A drone's camera hangs from soft dampers and pans on a small motor. Design the piece between dampers and motor. Datum: the motor's top face on the pan axis, z up, front toward -y, in mm.
- Motor: 30 across at the top, 35 from z = -4.4 down, where it spins, 17 high. Three M2 × 5 screws from above on a 20 mm circle; wires leave through the centre.
- Four rubber dampers at (±29, ±22). Each has a neck of 7 with a groove from z = -10.5 to -8.5.
- A fixed plate lies above from z = 4.1, with a 30 mm hole in the middle. The motors' controller covers that hole from z = 6.
- Outside its hub, the camera's arm turns below z = -21 out to radius 22. A post on it, at radius 20.3 to 26 and z = -22.2 to -17.2, spans 22° at the rear when looking ahead. Panning must stop at 163° either way.
- Hanging mass 0.4 kg, doubled in hard landings; motor torque 0.1 N·m.
- Spray and sun. 100 a year.

Loads are a few newtons, but cup, ears and stop must sit exactly to one another. I print them as one piece in ASA, in 0.1 mm layers.

The cup surrounds the spinning part of the motor with 0.7 mm of air and a 1.6 mm wall; the fixed top has 0.2 mm all round. At 39.6 mm across it passes inside the arm's post. Its roof is 2 mm thick: the M2 screws grip it and still have 3 mm in the motor. Their heads end just below the hole in the plate above, which leaves them 2 mm, up to the controller, when the dampers give. A 6 mm opening passes the wires.

Four ears, 16 mm wide and 2 mm thick, fill the dampers' grooves. In a hard landing each carries 2 N at 16.6 mm from the cup, which gives about 3 MPa.

A lug at the front of the rim reaches radius 22 mm, so it overlaps the post by 1.7 mm. It spans 12°. With the post's 22°, that leaves 180 − 6 − 11 = 163° of travel each way.

CAD program (FreeCAD, mm):

```python
"""Pan housing. The motor's top face lies at z = 71 on the pan axis; front is toward -y."""

import math
import FreeCAD as App
import Part
from FreeCAD import Vector

CLEAR = {2: 2.4, 2.5: 2.9, 3: 3.4, 4: 4.5}
GIMBAL_D = 35
GIMBAL_BASE_D = 30
GIMBAL_PCD = (20, 16)
GIMBAL_POCKET, GIMBAL_BOSS = GIMBAL_D + 1.4, GIMBAL_D + 4.6
NECK_Z = (46, 50)
PAN_TOP = 71
PAN_EARS = (60.5, 62.5)
DAMPERS = [(x, y) for x in (-29, 29) for y in (-22, 22)]
DAMPER_D = 15
DAMPER_NECK = 7
PAN_LUG = (22, 12, 3)


def sind(a):
    return math.sin(math.radians(a))


def cosd(a):
    return math.cos(math.radians(a))


def circle_of(d, count, start=0):
    return [(d / 2 * cosd(start + 360 * k / count), d / 2 * sind(start + 360 * k / count)) for k in range(count)]


def turned(points):
    """Revolves (radius, length) points about the axis, closed along it."""
    closed = [(0, points[0][1])] + points + [(0, points[-1][1])]
    corners = [Vector(r, 0, z) for r, z in closed]
    section = Part.Face(Part.makePolygon(corners + corners[:1]))
    return section.revolve(Vector(0, 0, 0), PZ, 360)


def slot(x, y, width, z, height):
    """A round-ended bar through the pan axis, from (-x, -y) to (x, y)."""
    a, r = math.hypot(x, y), width / 2
    outline = Part.Wire([
        Part.LineSegment(Vector(-a, -r, z), Vector(a, -r, z)).toShape(),
        Part.Arc(Vector(a, -r, z), Vector(a + r, 0, z), Vector(a, r, z)).toShape(),
        Part.LineSegment(Vector(a, r, z), Vector(-a, r, z)).toShape(),
        Part.Arc(Vector(-a, r, z), Vector(-a - r, 0, z), Vector(-a, -r, z)).toShape(),
    ])
    bar = Part.Face(outline).extrude(Vector(0, 0, height))
    return bar.rotated(Vector(0, 0, 0), PZ, math.degrees(math.atan2(y, x)))


PZ = Vector(0, 0, 1)
STATOR_HOLES = circle_of(GIMBAL_PCD[0], 3, -90)
PAN_RIM = NECK_Z[1] + 0.8
GRIP = 2  # plastic under the head of each motor screw

body = turned([
    (GIMBAL_BOSS / 2, PAN_RIM),
    (GIMBAL_BOSS / 2, PAN_TOP - 3.5),
    (GIMBAL_BASE_D / 2 + 2, PAN_TOP - 0.5),
    (GIMBAL_BASE_D / 2 + 2, PAN_TOP + 1),
    (GIMBAL_BASE_D / 2 + 1, PAN_TOP + GRIP),
])
ears = [slot(x, y, DAMPER_D + 1, PAN_EARS[0], PAN_EARS[1] - PAN_EARS[0]) for x, y in DAMPERS[:2]]

# the lug is a sector of PAN_LUG[1] degrees, centred on the front
lug = Part.makeCylinder(PAN_LUG[0], PAN_LUG[2], Vector(0, 0, PAN_RIM), PZ, PAN_LUG[1])
lug = lug.rotated(Vector(0, 0, 0), PZ, -90 - PAN_LUG[1] / 2)

housing = body.multiFuse(ears + [lug]).removeSplitter()

pocket = turned([
    (GIMBAL_POCKET / 2, NECK_Z[1]),
    (GIMBAL_POCKET / 2, PAN_TOP - 4.2),
    (GIMBAL_BASE_D / 2 + 0.2, PAN_TOP - 1.2),
    (GIMBAL_BASE_D / 2 + 0.2, PAN_TOP),
    (3, PAN_TOP),
    (3, PAN_TOP + 5),
])
housing = housing.cut(pocket)

for x, y in STATOR_HOLES:
    housing = housing.cut(Part.makeCylinder(CLEAR[2] / 2, GRIP + 2, Vector(x, y, PAN_TOP - 1)))
for x, y in DAMPERS:
    housing = housing.cut(Part.makeCylinder(DAMPER_NECK / 2, 4, Vector(x, y, PAN_EARS[0] - 1)))

result = housing.removeSplitter()
Part.show(result)
```
